- Closes the right rear of a ball thrower's housing. It must come off in place, without disturbing the ball feeder that sticks out through the rear.
- Datum: the ball's path and the tilt axis; x to the right, y to the rear, z up.
- Housing height: z = −185 to 165, between a floor and a lid that stay on and reach out as far as the cover's outer face.
- Side panel: outer face x = 313.5, M5 threads at (y, z) = (195, −150), (195, −10), (195, 130) and (243, −165).
- Floor lip: rear face y = 388.5, M5 thread at x = 18, z = −168.
- A left-hand cover ends at x = −0.5.
- Through the rear: a drum reaching x = 213 above z = 67; its arm out to x = 115, down to z = −21; a 50 mm round unit on the path; two 4 mm leads at x = 70 and 80, down to z = −37.
- 40 a year.

The feeder blocks the way to the rear, so this cover has to slide off to the right. That means every opening must run out to its inner edge, with no metal closing behind the feeder.

One 1.5 mm sheet of 5052 aluminium wraps the rear and side. It is laser cut, its corner rolled to a 30 mm inside radius, and powder coated. It is 349 mm high and runs forward to y = 180, over the side panel.

The cut-out has two steps. Above z = 55 it reaches x = 220, 7 mm beyond the drum. Below that, down to z = −48, it reaches x = 130. This clears the feeder's arm by 15 mm, the round unit by 23 mm and the lower of the two leads by 11 mm. The strip left underneath runs to x = 0.5, leaving a 1 mm seam.

Four 5.5 mm holes in the side and one at the seam take M5 screws. With these five out, the cover is free to slide between floor and lid, 0.5 mm clear of each. A cover of 350 mm would fill the whole height between them, with nothing left for the powder coat, and would jam. It carries no load, so thin sheet will do.

The part in CadQuery (millimetres):

```python
"""Right rear cover."""

import cadquery as cq

CLEAR = {3: 3.4, 4: 4.5, 5: 5.5, 6: 6.6, 8: 9, 10: 11, 16: 17.5}  # clearance holes
HEAD_HALF, HEAD_LOW, HEAD_HIGH, HEAD_REAR = 313.5, -185, 165, 390
HEAD_MID, HEAD_H = (HEAD_LOW + HEAD_HIGH) / 2, HEAD_HIGH - HEAD_LOW
COVER_T, COVER_SEAM, COVER_R = 1.5, 180, 30
COVER_FIXINGS = [(195, -140), (195, 0), (195, 140), (243, -155)]  # y, and z from the head's middle height
COVER_SPLIT = 0.5
COVER_PLAY = 0.5  # to the floor and to the lid, for powder coat and sliding
LIP_SCREW = (18, 17)  # x, and z from the head's low side

x = HEAD_HALF + COVER_T
bend = COVER_R + COVER_T  # outside radius

# The folded sheet
cover = (
    cq.Workplane("XY", origin=(0, 0, HEAD_LOW + COVER_PLAY))
    .moveTo(COVER_SPLIT, HEAD_REAR)
    .lineTo(x - bend, HEAD_REAR)
    .tangentArcPoint((x, HEAD_REAR - bend), relative=False)
    .lineTo(x, COVER_SEAM)
    .lineTo(x - COVER_T, COVER_SEAM)
    .lineTo(x - COVER_T, HEAD_REAR - bend)
    .tangentArcPoint((x - bend, HEAD_REAR - COVER_T), relative=False)
    .lineTo(COVER_SPLIT, HEAD_REAR - COVER_T)
    .close()
    .extrude(HEAD_H - 2 * COVER_PLAY)
)

# The stepped notch in the rear wall
notch = (
    cq.Workplane("XZ", origin=(0, HEAD_REAR + 5, 0))
    .polyline([(0, 200), (220, 200), (220, 55), (130, 55), (130, -48), (0, -48)])
    .close()
    .extrude(10)
    .edges(cq.selectors.NearestToPointSelector((220, HEAD_REAR, 55)))
    .fillet(8)
    .edges(cq.selectors.NearestToPointSelector((130, HEAD_REAR, -48)))
    .fillet(15)
)

# Screw holes in the side and in the rear lip
side_holes = (
    cq.Workplane("YZ", origin=(x - 5, 0, HEAD_MID))
    .pushPoints(COVER_FIXINGS)
    .circle(CLEAR[5] / 2)
    .extrude(10)
)
lip_hole = (
    cq.Workplane("XZ", origin=(0, HEAD_REAR + 5, HEAD_LOW))
    .pushPoints([LIP_SCREW])
    .circle(CLEAR[5] / 2)
    .extrude(10)
)

result = cover.cut(notch).cut(side_holes).cut(lip_hole)
```
